A folding landing leg has a closed 7 mm bore in each cheek, and its second bearing has to be added once the leg is in place: that is this part's job, 150 times a year. With x and y from the aircraft's centre and heights from the lower deck's underside, the leg turns about x at y = 90, height 11. The cheek here is 2.7 thick with its outer face at x = -18.4. Two 5 mm columns, at (-14.8, 69.3) and (-20.6, 106.8), later slide in from above and are all that can hold the part. It has the lower deck at height 2 beneath it and a fixed roof at 18.8 above. A propeller of 50.8 radius turns at (-72.5, 79.4). Landing loads the bearing with 10 N.

The part slides in sideways, trunnion first, into the leg's bore; the columns then pass through it and lock it. So it is a wall with a trunnion and two column bores, and needs no screws. I print it in PETG, upper face down, so that the layers run along the trunnion.

The trunnion is 6.5 across and 2.7 long, with a 0.3 chamfer to find the bore. The 0.5 of play keeps the leg free if the two bearings are slightly out of line.

The wall's inner face stands 0.2 off the cheek. Its outer face follows a 52.8 radius, 2 mm clear of the blades, which thins it to 1.1 mm at y = 79.4.

The rear column gets a sleeve over the wall's full height of 16.8, which keeps the wall upright. The front column stands further inboard, so it gets only a 3.5 high eye at the top, tied to the wall by a web of the same height.

The part in CadQuery (millimetres):

```python
"""Housing side. The housing's -x wall. It goes on after the leg, and the two columns then lock it to the roof."""

import cadquery as cq

PLATE = 2
GAP = 18
DECK = PLATE + GAP  # underside of the top plate
TOP = DECK + PLATE
MID = TOP / 2
BACK_COLUMN = (14.8, 69.3)
TAIL_COLUMN = (20.6, 106.8)
SLEEVE_BORE, SLEEVE_R = 5.5, 4  # printed sleeves over the columns
LEAD_IN = 0.4
MOTOR_X, MOTOR_Y = 72.5, 79.4
PROP_R = 50.8
PROP_ROOM = PROP_R + 2
EYE_H = 3.5
LEG_Y = 90
CHEEK_OUT = 18.4
CHEEK_T = 2.7
CHEEK_PLAY = 0.2
PIVOT_D, PIVOT_PLAY, PIVOT_CHAMFER = 7, 0.5, 0.3  # a trunnion on each wall of the housing
WALL_X = CHEEK_OUT + CHEEK_PLAY  # inner faces of the housing
ROOF_T = 1.2
HOUSING_FRONT = 78

prop_room = cq.Workplane("XY", origin=(MOTOR_X, MOTOR_Y, 0)).circle(PROP_ROOM).extrude(TOP)


def sleeve_bores(body, places):
    """Bores that slide over the columns, with a lead-in at the upper end."""
    return (
        body.copyWorkplane(cq.Workplane("XY", origin=(0, 0, DECK - ROOF_T)))
        .pushPoints(places)
        .cskHole(SLEEVE_BORE, SLEEVE_BORE + 2 * LEAD_IN, 90)
    )


def housing_wall():
    """The +x wall under the roof: it follows the propeller, and carries a trunnion for the leg and the sleeve for the tail column."""
    wall = (
        cq.Workplane("XY", origin=(0, 0, PLATE))
        .moveTo(WALL_X, HOUSING_FRONT)
        .rect(TAIL_COLUMN[0] + SLEEVE_R - WALL_X, TAIL_COLUMN[1] - HOUSING_FRONT, centered=False)
        .extrude(GAP - ROOF_T)
        .moveTo(*TAIL_COLUMN)
        .circle(SLEEVE_R)
        .extrude(GAP - ROOF_T)
        .cut(prop_room)
    )
    trunnion = (
        cq.Workplane("YZ", origin=(WALL_X, 0, 0))
        .moveTo(LEG_Y, MID)
        .circle((PIVOT_D - PIVOT_PLAY) / 2)
        .extrude(-CHEEK_T)
        .faces("<X")
        .chamfer(PIVOT_CHAMFER)
    )
    eye = cq.Workplane("XY", origin=(*BACK_COLUMN, DECK - ROOF_T)).circle(SLEEVE_R).extrude(-EYE_H)
    return wall.union(trunnion).union(eye)


x, y = BACK_COLUMN
# ties the wall to its eye
tie = (
    cq.Workplane("XY", origin=(0, 0, DECK - ROOF_T))
    .polyline([(x, y), (x + SLEEVE_R, y - 1), (WALL_X + 2, y + 2), (WALL_X + 2, HOUSING_FRONT), (x + 1, HOUSING_FRONT), (x + 1, y + 3)])
    .close()
    .extrude(-EYE_H)
    .cut(prop_room)
)
side = sleeve_bores(housing_wall().union(tie), [BACK_COLUMN, TAIL_COLUMN])

result = side.mirror("YZ")
```
